- Job: lets a guest draw a small hot cheese pan out of a table grill and carry it.
- Datum: middle of the tang's section, where the tang enters the handle; the handle extends toward -y.
- Tang: a steel channel, open below, 24 mm wide and 3.5 high, of 0.6 mm sheet. It reaches 24.5 mm into the handle. A hole 8 mm wide and 5 long ends at y -19.7.
- The pan's rim is 40 mm in front of the datum. The tang gets hot, and fingers must not slip onto it.
- Neighbouring handles sit at a pitch of 100 mm.
- Load: a full pan of about 1.3 N, centred 80 mm in front of the datum, plus tugging and washing. It must not rattle or come off.
- Fitted by one push, with no loose fasteners.
- 480,000 a year.

Glass-filled nylon (PA6-GF30) stands the warm tang and is springy enough for a moulded latch, so the handle needs no screw.

The slot is 24.3 x 3.8 mm, slightly loose, and six small ribs in it each bite 0.05 mm into the tang's fit. They stop the rattle without a tight tolerance on the whole slot. A tongue in the socket's floor, 6 mm wide, 17 long and 1.9 thick, snaps into the tang's hole. It bends by 0.7 mm on the way, a strain of 1.5 x 1.9 x 0.7 / 17² = 0.7%. A window in the floor forms its square catch.

Between socket and grip stands a guard 40 mm wide, 8 mm higher than the grip. The grip is 33 mm wide and 30 long, cored from below to 1.8 mm walls, with four fine ridges on top. A slide forms the slot.

CAD program (FreeCAD, mm):

```python
"""Pan handle. The origin is the middle of the slot's mouth."""

import math

import FreeCAD as App
import Part
from FreeCAD import Vector

SIDES = (-1, 1)
PAN_T = 0.6
LIP_H = 3.5
TANG_W = 24
TANG_IN = 24.5
SOCKET_W, SOCKET_L, SOCKET_H, SOCKET_R, HANDLE_LOW = 31, 25, 8, 3, -3.8
TANG_PLAY, SLOT_DRAFT = 0.3, 0.5
CRUSH_R, CRUSH_X, CRUSH_BITE, CRUSH_LEAD = 1, 8, 0.05, 3  # ribs in the slot that the tang is driven between
LATCH_W = 6
LATCH_L = 17
LATCH_END = 19.5
LATCH_SLIT = 1.2
HOOK_L, HOOK_LAND, HOOK_CATCH, HOOK_ROOM = 8, 0.8, 0.7, 1
GUARD_W, GUARD_T, GUARD_UP, GUARD_DOWN, GUARD_R = 40, 3.5, 13.5, 2.5, 4.5
GRIP_W, GRIP_L, GRIP_H, GRIP_R, GRIP_WALL = 33, 30, 5.5, 9, 1.8
RIDGES, RIDGE_PITCH, RIDGE_L, RIDGE_W, RIDGE_H = 4, 5, 23, 1.6, 0.3
HOOK_Z = LIP_H / 2 - PAN_T + HOOK_CATCH

X_AXIS, Z_AXIS = Vector(1, 0, 0), Vector(0, 0, 1)


def drafted_block(width, back, front, height, draft, drafted=(1, 1, 1)):
    """A block on the XY plane from y = back to front; drafted picks its sides, back and front."""
    inset = height * math.tan(math.radians(draft))
    side_in, back_in, front_in = (inset * on for on in drafted)
    x = width / 2
    # a wedge narrows along Y, so it is stood up afterwards
    wedge = Part.makeWedge(
        -x, 0, -front, front_in - front, side_in - x,
        x, height, -back, -back - back_in, x - side_in,
    )
    return wedge.rotated(Vector(), X_AXIS, 90)


def drafted_corner(x, y, radius, height, draft, start, sweep):
    """A sector of a cone on the XY plane, from the angle start."""
    top_radius = radius - height * math.tan(math.radians(draft))
    cone = Part.makeCone(radius, top_radius, height, Vector(), Z_AXIS, sweep)
    return cone.rotated(Vector(), Z_AXIS, start).translated(Vector(x, y, 0))


def edges_at(shape, z):
    """The edges that lie at height z."""
    return [e for e in shape.Edges if all(abs(v.Z - z) < 1e-4 for v in e.Vertexes)]


def tang_slot():
    # the slot has its nominal size at the inner end and widens toward the mouth
    flare = 2 * TANG_IN * math.tan(math.radians(SLOT_DRAFT))
    room = HOOK_Z + HOOK_ROOM
    half_h = (LIP_H + TANG_PLAY + flare) / 2
    slot = drafted_block(TANG_W + TANG_PLAY + flare, -half_h, half_h, TANG_IN, SLOT_DRAFT)
    latch_room = drafted_block(
        LATCH_W + LATCH_SLIT + flare, -flare / 2, room + flare / 2, TANG_IN, SLOT_DRAFT
    )
    slot = slot.fuse(latch_room).rotated(Vector(), X_AXIS, 90)
    # six ribs grip the tang by its back, its sides and its lips; they taper toward the mouth
    side, level = TANG_W / 2 + CRUSH_R - CRUSH_BITE, LIP_H / 2 + CRUSH_R - CRUSH_BITE
    body = Part.makeCylinder(CRUSH_R, TANG_IN, Vector(0, 0, CRUSH_LEAD))
    tip = Part.makeCone(CRUSH_R / 2, CRUSH_R, CRUSH_LEAD)
    ribs = []
    for i in SIDES:
        for x, z in ((CRUSH_X, level), (side, -PAN_T), (TANG_W / 2 - PAN_T, -level)):
            for part in (body, tip):
                # the seam is turned outward, clear of the slot
                rib = part.rotated(Vector(), Z_AXIS, 0 if i > 0 else 180)
                ribs.append(rib.rotated(Vector(), X_AXIS, 90).translated(Vector(i * x, 0, z)))
    # the latch's hook, with its ramp toward the mouth
    profile = [
        (-SOCKET_L, HOOK_Z),
        (-SOCKET_L, HANDLE_LOW + 1),
        (HOOK_L - LATCH_END, HANDLE_LOW + 1),
        (HOOK_LAND - LATCH_END, HOOK_Z),
    ]
    points = [Vector(-LATCH_W / 2, y, z) for y, z in profile]
    hook = Part.Face(Part.makePolygon(points + points[:1])).extrude(Vector(LATCH_W, 0, 0))
    for tool in ribs + [hook]:
        slot = slot.cut(tool)
    return slot


def latch_window():
    """It is cored through the socket's floor, and forms the hook's square catch."""
    window = drafted_block(
        LATCH_W + 2 * LATCH_SLIT, -SOCKET_L, -LATCH_END, HOOK_Z + HOOK_ROOM + 0.1 - HANDLE_LOW, 1
    )
    return window.translated(Vector(0, 0, HANDLE_LOW))


def grip_block(y, width, length, radius, height):
    """A drafted block that runs back from y, with its two far corners rounded."""
    x, bend = width / 2 - radius, radius - length
    block = drafted_block(width, bend, 0, height, 2, (1, 0, 1))
    block = block.fuse([
        drafted_block(2 * x, -length, bend, height, 2, (0, 1, 0)),
        drafted_corner(-x, bend, radius, height, 2, 180, 90),
        drafted_corner(x, bend, radius, height, 2, 270, 90),
    ])
    return block.removeSplitter().translated(Vector(0, y, HANDLE_LOW))


guard_y, root_y = -SOCKET_L - GUARD_T / 2, -SOCKET_L - GUARD_T

# socket
socket_top = HANDLE_LOW + SOCKET_H
top_x = SOCKET_W / 2 - SOCKET_H / math.tan(math.radians(88))
section = Part.makePolygon([
    Vector(-SOCKET_W / 2, 0, HANDLE_LOW),
    Vector(SOCKET_W / 2, 0, HANDLE_LOW),
    Vector(top_x, 0, socket_top),
    Vector(-top_x, 0, socket_top),
    Vector(-SOCKET_W / 2, 0, HANDLE_LOW),
])
socket = Part.Face(section).extrude(Vector(0, guard_y, 0))
socket = socket.makeFillet(
    SOCKET_R, [e for e in edges_at(socket, socket_top) if abs(e.CenterOfMass.x) > 1]
)

# finger guard
guard_top = HANDLE_LOW + GUARD_UP
guard = drafted_block(GUARD_W, -GUARD_T / 2, GUARD_T / 2, GUARD_UP, 1.5)
guard = guard.translated(Vector(0, guard_y, HANDLE_LOW))
guard = guard.makeFillet(
    GUARD_R, [e for e in edges_at(guard, guard_top) if abs(e.CenterOfMass.x) > 1]
)
guard = guard.makeFillet(
    0.8, [e for e in edges_at(guard, guard_top) if abs(e.CenterOfMass.x) < 1]
)
guard_base = min(guard.Faces, key=lambda f: f.CenterOfMass.z)
guard = guard.fuse(guard_base.extrude(Vector(0, 0, -GUARD_DOWN)))
guard = guard.makeChamfer(0.5, edges_at(guard, HANDLE_LOW - GUARD_DOWN))

# grip, cored from below and ridged on top
grip = grip_block(guard_y, GRIP_W, GRIP_L + GUARD_T / 2, GRIP_R, GRIP_H)
grip = grip.makeFillet(
    1, [e for e in edges_at(grip, HANDLE_LOW + GRIP_H) if e.CenterOfMass.y < guard_y - 1]
)
hollow = grip_block(
    root_y - 0.5,
    GRIP_W - 2 * GRIP_WALL,
    GRIP_L - GRIP_WALL - 0.5,
    GRIP_R - GRIP_WALL,
    GRIP_H - GRIP_WALL,
)
ridge_r = RIDGE_W / 2
ridge_x = RIDGE_L / 2 - ridge_r
ridge = drafted_block(2 * ridge_x, -ridge_r, ridge_r, RIDGE_H, 30, (0, 1, 1))
ridge = ridge.fuse([
    drafted_corner(-ridge_x, 0, ridge_r, RIDGE_H, 30, 90, 180),
    drafted_corner(ridge_x, 0, ridge_r, RIDGE_H, 30, 270, 180),
]).removeSplitter()
ridges = [
    ridge.translated(Vector(
        0,
        root_y - 0.4 * GRIP_L + (i - (RIDGES - 1) / 2) * RIDGE_PITCH,
        HANDLE_LOW + GRIP_H,
    ))
    for i in range(RIDGES)
]

# slot for the tang; a window and two slits free the latch
slits = [
    Part.makeBox(
        LATCH_SLIT,
        LATCH_L + 1,
        -HANDLE_LOW,
        Vector(i * (LATCH_W + LATCH_SLIT) / 2 - LATCH_SLIT / 2, -LATCH_END - 1, HANDLE_LOW),
    )
    for i in SIDES
]

result = socket.fuse(guard).fuse(grip.cut(hollow)).fuse(ridges)
for tool in [tang_slot(), latch_window()] + slits:
    result = result.cut(tool)
result = result.removeSplitter()
Part.show(result)
```
